- Fills the hollow behind a snake robot's joint, so that a 16 mm ladder rung slides across, and holds the cable that comes over the joint.
- Datum: the joint's axis; x runs along the spine to the tail.
- Link ahead: a nose of 28 mm radius about the axis, turning ±90°. Its two flanks each have six slots, 3 mm wide at 5.4 mm pitch. They run from 2 to 29.3 mm ahead of the axis, so the teeth enter them as the joint bends.
- Bracket: web 24 mm wide, back face at x = 31.25, arms out to 21.4 mm from the spine.
- Block behind the web: 33 x 20 mm, 3.5 mm thick, with two lips that run on beside the servo to x = 37.75. The servo, 28.5 x 34 mm, starts at x = 34.75.
- Outer shells: 26 mm inner radius from x = 27.5 on, with a wall in front of that; the body's outside is 28 mm. Over each row of teeth they leave a window 33.6 mm wide, back to x = 35.05. Beside the servo they are solid again from x = 39.1, in an arch of 30.9 mm radius about x = 70.
- Cable: 3.5 mm, ending in a rubber sleeve 5.5 mm across and 5 mm long. The sleeve sits at x = 36, 23 mm from the spine, 30° round from the axis and 54° aslant, on either side. Single cores go on round the body. In every fourth link a cord 1.8 mm wide ties them and a fuse to the part.
- A rung presses with up to 28 N.
- 70 a year.

Thin teeth and a wire guide in one piece, 70 times a year, suit printing. I use ABS and print the part on edge, so the layers run along the teeth.

Each row has six teeth 2.4 mm thick, which leaves 0.3 mm on each side in the slots. They are pointed to find their way in. Their tops rise at 19° from x = 16.5 to 27.5, so a rung in the hollow meets the slope and not the tips.

The frame is 3.3 mm thick against the block's 3.5 mm. The screws therefore clamp metal only, and the comb floats until its teeth have settled.

A groove 4.1 mm wide takes the cores round the body. Four slanted blocks have 4.9 mm seats that squeeze the 5.5 mm sleeve behind narrower lips. With a seat in each quarter, the comb fits either way round. A pocket behind each row of teeth saves weight.

CAD program (CadQuery, mm):

```python
"""Comb. Two rows of teeth with the lead's guide added: a groove round the body, between fences in front and jaws behind.
The wires are laid in it, and gripped in its slanted blocks, before the shells go on. The fences also stop the shells toward the tail."""

import math
import cadquery as cq

LINK = 70
BODY_R = 28
WALL = 2
GAP = 0.5  # between links that turn on each other
PLAY = 0.2  # round what a printed piece holds
SEAT_PLAY = 0.3  # between a shell's upright faces and what it closes over
FLOOR_PLAY = 0.6  # at a seat's floor, which is printed on supports
SERVO_L, SERVO_W, SERVO_H = 46.5, 28.5, 34
SERVO_NOSE = 11.25
SERVO_END = LINK + SERVO_NOSE - SERVO_L
HORN_SPAN = 38
SHEET, BEND_R = 2, 2.5
BRACKET_W = 24
FORK_PLAY = 0.4  # of the bracket's arms over the servo's two turning discs
ARM_FACES = (HORN_SPAN / 2 + SHEET, HORN_SPAN / 2 + FORK_PLAY + SHEET)  # outer faces of the bracket's two arms, from the spine
WEB_FRONT = 29.25
WEB_BACK = WEB_FRONT + SHEET
BLOCK_L, BLOCK_W, BLOCK_CORNER = 33, 20, 3.5
BLOCK_T = SERVO_END - WEB_BACK
CHEEK_FACE = max(ARM_FACES) + SEAT_PLAY
TEETH = 6
TOOTH_PITCH = 5.4
TOOTH_W = 2.4
TOOTH_TIP, TOOTH_RAMP, TOOTH_DROP = 16.5, 11, 3.8  # the teeth rise from the nose at 19 degrees
RAMP_END = TOOTH_TIP + TOOTH_RAMP
TOOTH_POINT, TOOTH_LEAD, HEEL = 2, 0.5, 1.2  # lead-ins on the flanks and at the heel
SLOT_END = 29.3
SLOT_WALL = 1.6
COMB_W = 32.6
COMB_HAUNCH, COMB_FLOAT = 30, 0.2
COMB_FRONT = WEB_BACK + COMB_FLOAT
COMB_WALL, COMB_POCKET_W, COMB_POCKET_R = 1.6, 22, 2
BEVEL = 0.8
LEAD_D = 3.5  # over its braid
GROOVE_X, GROOVE_R, GROOVE_W = COMB_FRONT + GAP, 20.8, LEAD_D + 2 * SEAT_PLAY
RIM_X = 30.5  # under the comb's rim the groove is deeper
GUIDE_X, GUIDE_R = GROOVE_X + GROOVE_W / 2, 23
FENCE_X, FENCE_R, FENCE_GAP = RAMP_END + SEAT_PLAY, BODY_R - WALL - SEAT_PLAY, 22
FENCE_FILLET = 2
JAW_END, JAW_ARCH, JAW_ANGLE = 39, SLOT_END + SLOT_WALL + BEVEL, 24
GRIP_X, GRIP_ANGLE, GRIP_HEADING = 36, 30, 54  # aslant, so that the turn into the groove ends behind the grip, where the cores stand still
SLEEVE_D, SLEEVE_L, SLEEVE_SEAT, SEAT_END = 5.5, 5, 4.9, 1.2
TIE_T, TIE_W, TIE_H = 0.6, 1.8, 3.8
TIE_Y = GROOVE_R + TIE_T + TIE_H / 2
LENGTHWISE = cq.Location(cq.Plane(origin=(0, 0, 0), xDir=(0, 0, 1), normal=(1, 0, 0)))
SIDES = (1, -1)
FAR = 4 * BODY_R


def across(x):
    """The plane across the spine at x; its own x and y are the link's Y and Z."""
    return cq.Workplane("YZ", origin=(x, 0, 0))


def on_wall(x, angle, heading, radius=GUIDE_R):
    """A place of the lead inside the shells: its Z runs along the lead and its Y outward. Heading 0 is toward the tail, 90 round the spine."""
    return (
        cq.Location((0, 0, 0), (1, 0, 0), angle)
        * cq.Location((x, -radius, 0), (0, 1, 0), heading)
        * LENGTHWISE
    )


def comb_grip(side):
    return on_wall(GRIP_X, side * GRIP_ANGLE, side * GRIP_HEADING)


def make_tail_comb():
    """Two rows of teeth on a frame round the adapter block. The frame is thinner than the block, so that
    the screws clamp metal only, and the comb floats until its pointed teeth have found their slots."""
    flank, tip = TOOTH_W / 2, TOOTH_W / 2 - TOOTH_LEAD
    half_tooth = [(TOOTH_TIP, tip), (TOOTH_TIP + TOOTH_POINT, flank), (SERVO_END, flank)]
    tooth = [(x, -y) for x, y in half_tooth] + half_tooth[::-1]
    web_edge = BRACKET_W / 2 + PLAY
    heel_r = math.sqrt((BODY_R + GAP) ** 2 - web_edge ** 2) + HEEL
    comb = (
        cq.Workplane("XY")
        .polyline([
            (TOOTH_TIP, 0),
            (TOOTH_TIP, BODY_R - TOOTH_DROP),
            (RAMP_END, BODY_R),
            (SERVO_END, BODY_R),
            (SERVO_END, 0),
        ])
        .close()
        .revolve(360, (0, 0, 0), (1, 0, 0))
        .intersect(cq.Workplane("XY").box(FAR, COMB_W, FAR))
    )
    # gaps between the teeth, down to what the link ahead sweeps
    gaps = (
        cq.Sketch()
        .circle(BODY_R + GAP)
        .rarray(1, TOOTH_PITCH, 1, TEETH)
        .polygon(tooth + tooth[:1], mode="s")
        .reset()
    )
    comb = comb.cut(cq.Workplane("XY").placeSketch(gaps).extrude(FAR, both=True))
    # the teeth's undersides follow the nose, and lift away from it at their heels
    comb = comb.cut(cq.Workplane("XY").sphere(BODY_R + GAP).rotate((0, 0, 0), (0, 0, 1), 180))
    for side in SIDES:
        comb = comb.cut(
            cq.Solid.makeCone(
                heel_r, heel_r - 4 * HEEL, 4 * HEEL,
                cq.Vector(0, 0, side * web_edge), cq.Vector(0, 0, side),
            )
        )
    # side bars that join the two rows, haunched round the bracket's bends
    bars = across(COMB_HAUNCH).circle(GROOVE_R).extrude(SERVO_END - COMB_HAUNCH)
    return comb.union(bars).cut(spine_room())


def spine_room():
    """A comb's channel for the bracket's web, and its window for the block."""
    channel = (
        cq.Workplane("XY")
        .box(FAR, 2 * CHEEK_FACE, BRACKET_W + 2 * PLAY)
        .edges("|Z")
        .fillet(BEND_R + SHEET)
        .translate((COMB_FRONT - FAR / 2, 0, 0))
    )
    window = (
        across(COMB_FRONT)
        .rect(BLOCK_L + 2 * PLAY, BLOCK_W + 2 * PLAY)
        .extrude(BLOCK_T)
        .edges("|X")
        .fillet(BLOCK_CORNER + PLAY)
    )
    return channel.union(window)


spread = BODY_R * math.tan(math.radians(JAW_ANGLE))
fences = (
    across(FENCE_X)
    .circle(FENCE_R)
    .extrude(SERVO_END - FENCE_X)
    .faces("<X")
    .edges()
    .chamfer(BEVEL)
)
# the lead's way in between them; they run into the side bars with a fillet
gap = (
    across(FENCE_X)
    .rect(FAR, FENCE_GAP)
    .extrude(SERVO_END - FENCE_X)
    .cut(across(FENCE_X).circle(GROOVE_R).extrude(SERVO_END - FENCE_X))
    .edges("|X")
    .edges(cq.selectors.BoxSelector((0, -20, -20), (FAR, 20, 20)))
    .fillet(FENCE_FILLET)
)
fences = (
    fences.cut(gap)
    .cut(cq.Workplane("XY").box(FAR, FAR, FENCE_GAP - 4 * FENCE_FILLET))
    .cut(cq.Workplane("XY").cylinder(FAR, BODY_R + GAP))
)

arch = cq.Workplane("XZ", origin=(LINK, 0, 0)).circle(JAW_ARCH).extrude(FAR, both=True)
jaw_y = BLOCK_L / 2 + PLAY
jaw_z = jaw_y * spread / BODY_R
jaws = across(GUIDE_X)
for side in SIDES:
    jaws = jaws.polyline([
        (side * jaw_y, -side * jaw_z),
        (side * BODY_R, -side * spread),
        (side * BODY_R, side * spread),
        (side * jaw_y, side * jaw_z),
    ]).close()
jaws = jaws.extrude(JAW_END - GUIDE_X)
# an eye and a notch for a tie
ties = (
    across(GROOVE_X)
    .pushPoints([(side * (TIE_Y + end * (TIE_H / 2 + TIE_T / 1)), 0) for side in SIDES for end in SIDES])
    .rect(2 * TIE_T, TIE_W + 2 * SEAT_PLAY)
    .extrude(FAR)
)
jaws = (
    jaws.cut(ties)
    .intersect(across(0).circle(FENCE_R).extrude(FAR))
    .cut(arch)
)

# a block in each quarter stands aslant across the groove, clear of the adapter block, the servo and the shell
seats = [cq.Location((0, 0, 0), (1, 0, 0), half) * comb_grip(side) for half in (0, 180) for side in SIDES]
blocks = (
    cq.Workplane("XY")
    .pushPoints(seats)
    .box(SLEEVE_SEAT + 2 * WALL, SLEEVE_SEAT + 2 * COMB_WALL, SLEEVE_L + 2 * (PLAY + SEAT_END))
    .intersect(across(0).circle(FENCE_R).extrude(FAR))
    .cut(cq.Workplane("XY").box(FAR, BLOCK_L + 2 * PLAY, BLOCK_W + 2 * PLAY))
    .cut(cq.Workplane("XY").box(FAR, SERVO_W + 2 * FLOOR_PLAY, FAR))
    .cut(arch)
)

comb = make_tail_comb().union(fences).union(jaws)
servo_slab = cq.Workplane("XY").box(FAR, FAR, SERVO_H)
groove_floor = across(GROOVE_X).circle(GROOVE_R).extrude(GROOVE_W).intersect(servo_slab)
groove = across(GROOVE_X).circle(BODY_R - WALL).extrude(GROOVE_W).cut(groove_floor)
rim = (
    across(RIM_X)
    .circle(BODY_R - WALL)
    .extrude(GROOVE_X - RIM_X)
    .intersect(cq.Workplane("XY").box(FAR, SERVO_W, FAR))
    .cut(servo_slab)
)
comb = comb.cut(groove).cut(rim).union(blocks).cut(spine_room())
# a pocket lightens the frame behind each row of teeth
pocket = (
    across(BODY_R + GAP + COMB_WALL)
    .rect(COMB_POCKET_W, SERVO_H - 2 * COMB_WALL)
    .extrude(BODY_R)
    .edges("|X")
    .fillet(COMB_POCKET_R)
)
comb = comb.cut(pocket)
# a seat for a rubber sleeve in each block; the narrower walls of a slot are its lips and its ends
sleeve = (
    cq.Workplane("XY")
    .cylinder(SLEEVE_L + 2 * PLAY, SLEEVE_SEAT / 2)
    .rotate((0, 0, 0), (0, 0, 1), 90)
)
slot = (
    cq.Workplane("XY")
    .center(0, SLEEVE_D / 2)
    .slot2D(SLEEVE_D + GROOVE_W, GROOVE_W, 90)
    .extrude(SLEEVE_L, both=True)
)
sleeve_room = sleeve.union(slot).val()
for seat in seats:
    comb = comb.cut(sleeve_room.moved(seat))

result = comb
```
